Stub axle for one driven wheel of a rescue robot; 100 a year. Distances run outward from the inner bearing's inboard face, in mm.
- Inner bearing, 17 bore: 0 to 12. Spacer to 22.
- Chain sprocket, 20 bore, 6 mm key 22 long: 22 to 47. Spacer to 61.
- Outer bearing, 20 bore: 61 to 73. An M8 end screw with washer clamps this whole row from the inboard end.
- Lip seal for a 28 mm shaft: 73.5 to 80.5.
- Wheel hub, 20 bore, 6 mm key 28 long: 84 to 124. It is held by a 3 mm washer and an M16 locknut tightened to 110 N·m.
- Wheel disc seats at 163, on an M6 screw.
- The wheel's plane is at 112. Load 430 N radial, with 340 N sideways at the tyre's 130 mm radius; 60 N·m peak torque.
- Grit, water and hosing at the seal.

Tightening the nut loads this axle more than driving does. 110 N·m gives about 110 / (0.2 × 0.016) = 34 kN, and up to half as much again if the thread runs easily. The thread relief is 13 mm across, so it sees 260 to 385 MPa before twist. Stainless 420, bought hardened and tempered, yields at 600 MPa and resists water. The relief has a full-radius floor to keep the notch mild.

The wheel bends the 20 mm section at the outer bearing with 430 N × 45 mm + 340 N × 130 mm = 64 N·m, or 81 MPa.

A 28 mm collar does three jobs: it stops the bearing row, gives the seal its track and seats the hub. The inner seat drops to 17 mm, so sprocket and outer bearing pass over it. The inboard end stops 1 mm short of the bearing's face, so the washer clamps the ring and not the axle.

It is turned and its two keyways are milled. The bar as bought has only about 25 HRC, and grit under the seal's lip would groove it, so the collar is induction-hardened to at least 45 HRC. Then seats and seal track are ground.

CAD program (CadQuery, mm):

```python
"""Axle. z runs outward from its inboard end, which lies 1 mm outboard of the inner bearing's inboard face; places named _X are measured from the robot's middle."""

import cadquery as cq

TRACK = 540
RIM_W = 60
DISC_H = 21
BEARING = (20, 42, 12)
SEAL = (28, 38, 7)
KEY = (6, 6, 22)
HUB_KEY = (6, 6, 28)
KEYWAY_DEPTH = 3.5
INNER_BEARING = (17, 40, 12)
SEAT_D = 20.01
INNER_SEAT_D = 17.01
SLIDE_D = 19.98
INNER_BEARING_X, INNER_SPACER_L, SPROCKET_L, SPACER_L, SPACER_D = 158, 10, 25, 14, 25
SPROCKET_X = INNER_BEARING_X + INNER_BEARING[2] + INNER_SPACER_L
OUTER_BEARING_X = SPROCKET_X + SPROCKET_L + SPACER_L
COLLAR_X, COLLAR_L = OUTER_BEARING_X + BEARING[2], 11
HUB_X = COLLAR_X + COLLAR_L
HUB_L = 40
AXLE_X, AXLE_THREAD, AXLE_THREAD_L, AXLE_NOSE = INNER_BEARING_X + 1, 16, 30, 12
DISC_X = TRACK / 2 + RIM_W / 2
AXLE_L = DISC_X + DISC_H - AXLE_X
KEY_X = (SPROCKET_X + SPROCKET_L / 2, HUB_X + 3 + HUB_KEY[2] / 2)


def broken(corners):
    """Corners (diameter, z, chamfer) of a turned contour as points (radius, z)."""
    spots, points = [cq.Vector(c[0] / 2, c[1]) for c in corners], []
    for k, corner in enumerate(corners):
        if corner[2:]:
            for n in (k - 1, k + 1):
                point = spots[k] + (spots[n] - spots[k]).normalized() * corner[2]
                points.append((point.x, point.y))
        else:
            points.append((spots[k].x, spots[k].y))
    return points


def turned(corners):
    """A round piece about z."""
    return cq.Workplane("XZ").polyline(broken(corners)).close().revolve(360, (0, 0), (0, 1))


def along_axle(x):
    return x - AXLE_X


THREAD_Z, RELIEF = along_axle(HUB_X + HUB_L - 5), (13, 4)  # the relief's floor is a full radius
AXLE = [(0, 0), (INNER_SEAT_D, 0, 0.8), (INNER_SEAT_D, INNER_BEARING[2]), (SLIDE_D, INNER_BEARING[2], 0.5),
        (SLIDE_D, along_axle(OUTER_BEARING_X) - 1), (SEAT_D, along_axle(OUTER_BEARING_X)),
        (SEAT_D, along_axle(COLLAR_X)), (SPACER_D, along_axle(COLLAR_X)), (SEAL[0], along_axle(COLLAR_X) + 2),
        (SEAL[0], along_axle(HUB_X), 0.5), (SLIDE_D, along_axle(HUB_X)), (SLIDE_D, THREAD_Z, 0.8),
        (AXLE_THREAD, THREAD_Z), (AXLE_THREAD, THREAD_Z + AXLE_THREAD_L, 1.5),
        (AXLE_NOSE, THREAD_Z + AXLE_THREAD_L), (AXLE_NOSE, AXLE_L, 0.5), (0, AXLE_L)]
AXLE_TAPS = {8: 18, 6: 14}


def keyway(z, radius, key=KEY):
    """A key's seat, on the +x side of a shaft."""
    floor = cq.Plane(origin=(radius - KEYWAY_DEPTH, 0, z), xDir=(0, 0, 1), normal=(1, 0, 0))
    return cq.Workplane(floor).slot2D(key[2], key[0]).extrude(key[1])


def tapped(body, end, size, depth, pitch):
    """A blind tapped hole in the middle of an end face, drilled three pitches deeper."""
    return (
        body.faces(end).workplane().hole(size, depth)
        .faces(end).workplane().hole(size - pitch, depth + 3 * pitch)
    )


relief = (
    cq.Workplane("XZ")
    .pushPoints([(RELIEF[0] / 2 + RELIEF[1], THREAD_Z + RELIEF[1] / 2)])
    .slot2D(2 * RELIEF[1], RELIEF[1])
    .revolve(360, (0, 0), (0, 1))
)

part = turned(AXLE).cut(relief)
part = tapped(part, "<Z", 8, AXLE_TAPS[8], 1.2)
part = tapped(part, ">Z", 6, AXLE_TAPS[6], 1)
for x, key in zip(KEY_X, (KEY, HUB_KEY)):
    part = part.cut(keyway(along_axle(x), BEARING[0] / 2, key))

result = part
```
